This cover closes the ankle upright of a leg exoskeleton on the side facing the other leg, and rests on the floor. Datum: the floor under the ankle axis, x toward the leg, y forward, z up.

The upright is 42 mm long, centred on y 0. Its blade fills x 5.5 to 13.5 from z 6 up, and its head spreads to x -12.5 above z 59. Up to 440 N may press down through its foot. A 3 mm steel lug lies against it from x 13.5. The lug runs from y -52 to 42, behind the upright as a low rib whose top falls from z 20 to 12, and below z 9 it bends toward the leg into the sole plate.

The ankle part above rolls 12 degrees toward the other leg and 15 away, about a fore-and-aft axis at x -6.5, z 64. Its knuckle, 24 mm long, may show.

An inner cover meets this one at x 6.5, above z 9, and behind y -25 only above the lug's rib. Two M3 screws come from the leg side at (y 33, z 17) and (y -32, z 27). Glued rubbers go underneath: 10 x 16 x 2 mm at x 1.5, y -36, and 7 x 56 x 4 mm at x 9.4, y 7. We build 200 a year, used indoors.

A hollow that follows the upright, with a floor beneath it, would need a costly mould. At 200 a year I have it sintered in PA12.

The hollow leaves 0.2 to 0.4 mm round the upright, and the wall toward the other leg is about 1.5 mm. The upright stands on a 2 mm floor above the long rubber. 440 N on about 323 mm2 is only 1.4 MPa, so nylon will do.

A curved arm reaches back to y -48 and comes down on the small rubber, which gives the block a second footing behind. From there to the toe the underside is arched to z 4, so the thicker strip fits.

The top is cut as two slopes that leave room for the roll, with a 26.4 mm opening for the knuckle. Both screws end in 4 mm holes for heat-set inserts. The front one stands in an 8 mm boss that reaches to the steel lug.

CAD program (CadQuery, mm):

```python
"""Left foot outer cover. It is drawn with x toward the leg and mirrored at the end: in the result x runs away from the leg."""

import cadquery as cq

ROLL_Z = 64
INSERT_D = 4
BUSH_FLANGE_T = 1
ROOM = 0.3
SOLE_T, PLATE_T, PLATE_BEND_R = 1.5, 3, 4.5
PLATE_Y = (-88, 42)
INNER_LUG_X, INNER_LUG_Y, INNER_LUG_TOP = 13.5, (-52, PLATE_Y[1]), 41
LUG_REAR, LUG_RIB_Z = -24, (20, 12)  # behind the upright the lug runs on as a low rib
LUG_Z = SOLE_T + PLATE_T + PLATE_BEND_R
HINGE_L = 42
KNUCKLE_L = 24
KNUCKLE_PLAY = 0.4
NOTCH_L = KNUCKLE_L + 2 * BUSH_FLANGE_T + KNUCKLE_PLAY
FOOT_SIDE = [(-27, 2, 3), (46, 2, 3), (46, 22, 14), (23.5, 48, 30), (23.5, 80, 3), (-27, 80, 3)]
FOOT_BACK_X, FOOT_EDGE_R = 20.5, 1.8
FOOT_END = [(3.7, -5), (FOOT_BACK_X, -5), (FOOT_BACK_X, 45, 6), (9.5, 57, 6), (9.5, 90), (-14.4, 90), (-14.4, 58.3, 5), (3.7, 40.2, 8)]
GROUND_STOP = [(-48, 2, 3), (-24, 2, 3), (-22, 22, 14), (-9, 50, 3), (-25, 54, 3), (-28, 42, 14), (-48, 19, 10)]
GROUND_STOP_X = (-6, 9)
FOOT_SEAM_X, FOOT_SEAM_Z = 6.5, LUG_Z
FOOT_SCREWS = [(FOOT_BACK_X, INNER_LUG_X, (33, 17)), (9, FOOT_SEAM_X, (-32, 27))]  # x of the head, x of the insert, (y, z)
ARCH_Y, ARCH_Z = (-23, 37), 4  # the block's underside is arched between its ground stop and its toe


def outline(corners):
    """A polygon through corners (u, v) or (u, v, radius)."""
    points = [corner[:2] for corner in corners]
    sketch = cq.Sketch().polygon(points + points[:1])
    for u, v, *radius in corners:
        if radius:
            sketch.reset().vertices(cq.selectors.NearestToPointSelector((u, v, 0))).fillet(radius[0])
    return sketch.reset()


def oblong(u0, u1, v0, v1, *radius):
    return outline([(u0, v0, *radius), (u1, v0, *radius), (u1, v1, *radius), (u0, v1, *radius)])


def across(sketch, x0, x1):
    """Extrudes a side view (y, z) from x0 to x1."""
    return cq.Workplane("YZ", origin=(x0, 0, 0)).placeSketch(sketch).extrude(x1 - x0)


def along(sketch, y0, y1):
    """Extrudes an end view (x, z) from y0 to y1."""
    return cq.Workplane("XZ", origin=(0, y0, 0)).placeSketch(sketch).extrude(y0 - y1)


def disc(d, centre, x0, x1):
    return cq.Workplane("YZ", origin=(x0, 0, 0)).moveTo(*centre).circle(d / 2).extrude(x1 - x0)


def skin(side_view, end_view, edge_radius):
    """The outer body of a pair of covers, from its two views, with rounded edges."""
    return (
        across(side_view, -40, 40)
        .intersect(along(end_view, -60, 60))
        .faces()
        .filter(lambda face: abs(face.normalAt().x) < 1e-4)
        .edges("not |X")
        .fillet(edge_radius)
    )


def inner_lug_outline():
    """Side view (y, z) of the steel lug."""
    end, front = INNER_LUG_Y
    rib = [(LUG_REAR, LUG_RIB_Z[0], 8), (end, LUG_RIB_Z[1], 3)]
    return outline([(end, LUG_Z), (front, LUG_Z), (front, 21, 10), (HINGE_L / 2, INNER_LUG_TOP, 4), (LUG_REAR, INNER_LUG_TOP, 4), *rib])


def foot_housing():
    """The white foot block with its rear ground stop; the upright stands on the floor of its hollow."""
    half = HINGE_L / 2 + ROOM
    return (
        skin(outline(FOOT_SIDE), outline(FOOT_END), FOOT_EDGE_R)
        .union(skin(outline(GROUND_STOP), oblong(*GROUND_STOP_X, -5, 90), FOOT_EDGE_R))
        .cut(along(outline([(-20, 67.2), (-8.5, 69.7), (-6, 69.7), (24, 60.5), (24, 95), (-20, 95)]), -60, 60))  # the wedges in which the ankle rolls
        .cut(along(outline([(-12.9, 75), (-12.9, 58.9), (5.3, 40.8, 9), (5.3, 6), (16, 6), (16, 45), (6.5, 58), (6.5, 75)]), -half, half))
        .cut(along(oblong(INNER_LUG_X - ROOM, 24, 0, LUG_Z), -60, 60))  # the sole plate leaves here
        .cut(across(oblong(-NOTCH_L / 2, NOTCH_L / 2, ROLL_Z, 75, 1), -20, -10))  # the knuckle shows here
        .cut(across(oblong(*ARCH_Y, -ARCH_Z, ARCH_Z, 1.5), -20, 20))
    )


def make_right_foot_outer_cover():
    lug_rib = across(inner_lug_outline(), FOOT_SEAM_X, INNER_LUG_X - ROOM).intersect(
        across(oblong(-60, LUG_REAR - 1, 0, 60), FOOT_SEAM_X, INNER_LUG_X - ROOM)
    )
    inner_half = along(oblong(FOOT_SEAM_X, 30, FOOT_SEAM_Z, 80), -60, 60).cut(lug_rib)  # the outer cover reaches up to the lug's rib
    cover = foot_housing().cut(inner_half).union(disc(8, FOOT_SCREWS[0][2], FOOT_SEAM_X, FOOT_SCREWS[0][1]))
    for _, x, point in FOOT_SCREWS:
        cover = cover.cut(disc(INSERT_D, point, x - (6 if x > FOOT_SEAM_X else 10.5), x))
    return cover


piece = make_right_foot_outer_cover()

result = piece.mirror("YZ")
```
